Cover for the encoder on the back of a servo motor. It keeps coolant spray out and carries the signal connector.

z = 0 is the encoder base's flat rim, where an O-ring of Ø80 bore seals in a groove from Ø79.8 to Ø83.8. M3 threads in the base lie at (23.5, 41), repeated each quarter turn. The M4 screws that hold the base lie at (-25, 40.5), each quarter; their Ø7 heads stand on the rim and must stay reachable. Inside, a board and its wiring fill Ø64 up to z = 22.

The connector looks toward +Y, with its seat 40 mm from the axis and its centre at z = 15. Its flange is 39 × 19.5, with 2.2 mm tapping screws 32 × 13 apart, and its contacts need a Ø12 opening.

Stay within 100 mm square and 30 mm high. About 90 °C inside. 5,000 a year.

The shape has wells, a side opening and thin walls, so it is moulded. PBT-GF30 keeps about half its stiffness at 90 °C, which is enough for this cover. Hot water-based coolant slowly breaks down plain PBT, so the grade must be a hydrolysis-stabilised one.

The body is an octagon 75 mm across and 25 high overall with 2 mm walls, which clears the board and leaves 1 mm over the wiring. It stands on a 3 mm flange that covers the O-ring and takes four countersunk M3 screws. A 1 mm blend strengthens the root of the walls.

Each M4 head sits in a Ø7.6 well through the flange, so the screws can be reached with the cap on. The wells' walls run into the body as gussets, but for one beside the connector, which the room for the connector's flange cuts short.

The connector's seat faces sideways, so a slide in the mould forms it, together with the Ø12 port and four pilot holes. Those holes are 5 mm deep and end blind in ribs with 1.8 mm of wall, so no water follows the screw threads inside. Pockets between the holes thin the ribs against sink marks.

The model, in build123d:

```python
"""Encoder cap."""

from math import atan2, cos, degrees, hypot, radians, sin, tan
from build123d import *

QUARTERS = (0, 90, 180, 270)
DRAFT = 1
EDGE_R = 2
CLEARANCE = {2.5: 2.7, 3: 3.4, 4: 4.5, 5: 5.5, 6: 6.6}
CAP_AT = 221
CAP_END = 246
SIGNAL_PLUG_AT, SIGNAL_PAD_TOP = 236, 40
SIGNAL_BASE = (39, 19.5)
SIGNAL_HOLES = (32, 13)
SIGNAL_PORT_D = 12
SIGNAL_PILOT_D, SIGNAL_PILOT_L, PILOT_WALL = 1.8, 5, 1.8  # blind holes, and the wall that keeps them from the encoder's room
CAP_L = CAP_END - CAP_AT
CAP_HALF, CAP_WALL, CAP_FLANGE_T = 37.5, 2, 3
CAP_ROOT_R = CAP_WALL / 2
CAP_FLANGE = ((31, 31), (29, 46), (-30.8, 46))  # one wing of the pinwheel
WELL = (-25, 40.5)
WELL_R = 5.2
WELL_BORE = 7.6
WELL_H = 9.5
CAP_SCREW = (23.5, 41)
SIGNAL_ROOM, SIGNAL_POCKET = (22, 37.8), (2.4, 8)


def polar(r, angle):
    return r * cos(radians(angle)), r * sin(radians(angle))


def turn(point, angle):
    return polar(hypot(*point), degrees(atan2(point[1], point[0])) + angle)


def pinwheel(*points):
    """The points, repeated in each quarter."""
    return [turn(p, q) for q in QUARTERS for p in points]


def square(side, other=None):
    return [(x * side / 2, y * (other or side) / 2) for x, y in ((1, 1), (-1, 1), (-1, -1), (1, -1))]


def facing(height, station, x=0, side=1):
    """A plane on the connector side (side -1: the side opposite), looking outward."""
    return Plane((x, side * height, station), x_dir=(1, 0, 0), z_dir=(0, side, 0))


def level(z, way=1):
    return Plane((0, 0, z), x_dir=(1, 0, 0), z_dir=(0, 0, way))


WELLS = pinwheel(WELL)
CAP_SCREWS = pinwheel(CAP_SCREW)


def disc(d, plane, at=((0, 0),)):
    with BuildSketch(plane) as sketch:
        with Locations(*at):
            Circle(d / 2)
    return sketch.sketch


def octagon_points(half):
    flat = half * tan(radians(22.5))
    return pinwheel((half, -flat), (half, flat))


def octagon(half, plane, r=EDGE_R):
    with BuildSketch(plane) as sketch:
        Polygon(*octagon_points(half), align=None)
        fillet(sketch.vertices(), r)
    return sketch.sketch


def on_face(z, points, way=1):
    """Places at points (X, Y) of a face that looks along way."""
    return [Pos(x, y, z) * Rot(0 if way > 0 else 180, 0, 0) for x, y in points]


def edges_at(builder, z):
    return builder.edges().filter_by(lambda e: abs(e.bounding_box().min.Z - z) < 1e-3 and abs(e.bounding_box().max.Z - z) < 1e-3)


def wings(plane):
    """Outline of the encoder's flange: four wings, each with a well and a cap screw."""
    with BuildSketch(plane) as sketch:
        Polygon(*pinwheel(*CAP_FLANGE), align=None)
        fillet(sketch.vertices(), 4)
    return sketch.sketch


def cap_room():
    """What the cap's core forms."""
    depth = CAP_L - CAP_WALL
    with BuildPart() as core:
        with BuildSketch() as inside:
            Polygon(*octagon_points(CAP_HALF - CAP_WALL), align=None)
            Rectangle(*SIGNAL_ROOM, align=(Align.CENTER, Align.MIN))
            fillet(inside.vertices(), 1)
        extrude(amount=depth, taper=DRAFT)
        fillet(edges_at(core, depth), 0.5)
        # Two ribs stay, in which the pilot holes end blind
        rib = SIGNAL_PILOT_D + 2 * PILOT_WALL
        with BuildSketch(level(SIGNAL_PLUG_AT - CAP_AT - (SIGNAL_HOLES[1] + rib) / 2)):
            with Locations(*[(way * SIGNAL_HOLES[0] / 2, SIGNAL_PAD_TOP - SIGNAL_PILOT_L - PILOT_WALL) for way in (1, -1)]):
                RectangleRounded(rib, rib, 1, align=(Align.CENTER, Align.MIN))
        extrude(amount=depth, taper=-DRAFT, mode=Mode.SUBTRACT)
    return core.part


def signal_seat():
    """The room over the seat of the signal receptacle, which the cap's slide keeps free."""
    with BuildPart() as seat:
        with BuildSketch(facing(SIGNAL_PAD_TOP, CAP_FLANGE_T)):
            Rectangle(SIGNAL_BASE[0] + 0.6, CAP_L, align=(Align.CENTER, Align.MAX))
        extrude(amount=50)
        fillet(edges_at(seat, CAP_FLANGE_T).sort_by(Axis.Y)[0], CAP_ROOT_R)
    return seat.part


def signal_cores():
    """The pins on that slide: the port, four pilot holes, and two blind pockets that thin the ribs."""
    pad = facing(SIGNAL_PAD_TOP, SIGNAL_PLUG_AT - CAP_AT)
    with BuildPart() as cores:
        extrude(disc(SIGNAL_PORT_D, pad), -4, taper=DRAFT)
        extrude(disc(SIGNAL_PILOT_D, pad, square(*SIGNAL_HOLES)), -SIGNAL_PILOT_L)
        with BuildSketch(pad):
            with GridLocations(SIGNAL_HOLES[0], 0, 2, 1):
                RectangleRounded(*SIGNAL_POCKET, 1)
        extrude(amount=-SIGNAL_PILOT_L, taper=DRAFT)
    return cores.part


wall = CAP_L - CAP_FLANGE_T
with BuildPart() as tower:
    # A screw well, open toward the cap, whose walls run out as gussets
    u, v = turn(WELL, -135)
    with BuildSketch(level(CAP_FLANGE_T)):
        with Locations((u - 10, v)):
            SlotCenterToCenter(20, 2 * WELL_R)
    extrude(amount=wall, taper=DRAFT / 2)
    with BuildSketch(level(CAP_FLANGE_T)):
        with Locations((u - 12, v)):
            SlotCenterToCenter(24, WELL_BORE + 0.1)
    extrude(amount=wall, taper=-DRAFT / 2, mode=Mode.SUBTRACT)
    with BuildSketch(Plane.XZ):
        Polygon((CAP_HALF - 1.5, 0), (u + 8, 0), (u + 8, WELL_H), (u + 2.5, WELL_H), (CAP_HALF - 1.5, CAP_L - 1), align=None)
    extrude(amount=30, both=True, mode=Mode.INTERSECT)
with BuildPart() as cap:
    extrude(octagon(CAP_HALF, level(0), 3), CAP_L, taper=DRAFT)
    fillet(edges_at(cap, CAP_L), 1)
    with BuildSketch(facing(SIGNAL_PAD_TOP, 0)) as pad:
        end = SIGNAL_BASE[0] / 2
        root = end + CAP_L * tan(radians(DRAFT / 2))
        Polygon((-root, 0), (-end, -CAP_L), (end, -CAP_L), (root, 0), align=None)
        fillet(pad.vertices().group_by(Axis.Y)[0], 3)
    extrude(amount=-9)
    extrude(wings(level(0)), CAP_FLANGE_T, taper=DRAFT)
    # A blend where the walls stand on the flange
    fillet(cap.faces().filter_by(Plane.XY).sort_by(Axis.Z)[1].inner_wires()[0].edges(), CAP_ROOT_R)
    with PolarLocations(0, 4, 135):
        add(tower.part)
    add(cap_room(), mode=Mode.SUBTRACT)
    add(signal_seat(), mode=Mode.SUBTRACT)
    add(signal_cores(), mode=Mode.SUBTRACT)
    extrude(disc(WELL_BORE, level(0), WELLS), CAP_FLANGE_T, mode=Mode.SUBTRACT)
    with Locations(*on_face(CAP_FLANGE_T, CAP_SCREWS)):
        CounterSinkHole(CLEARANCE[3] / 2, 3.4, CAP_FLANGE_T, 90)

result = cap.part
```
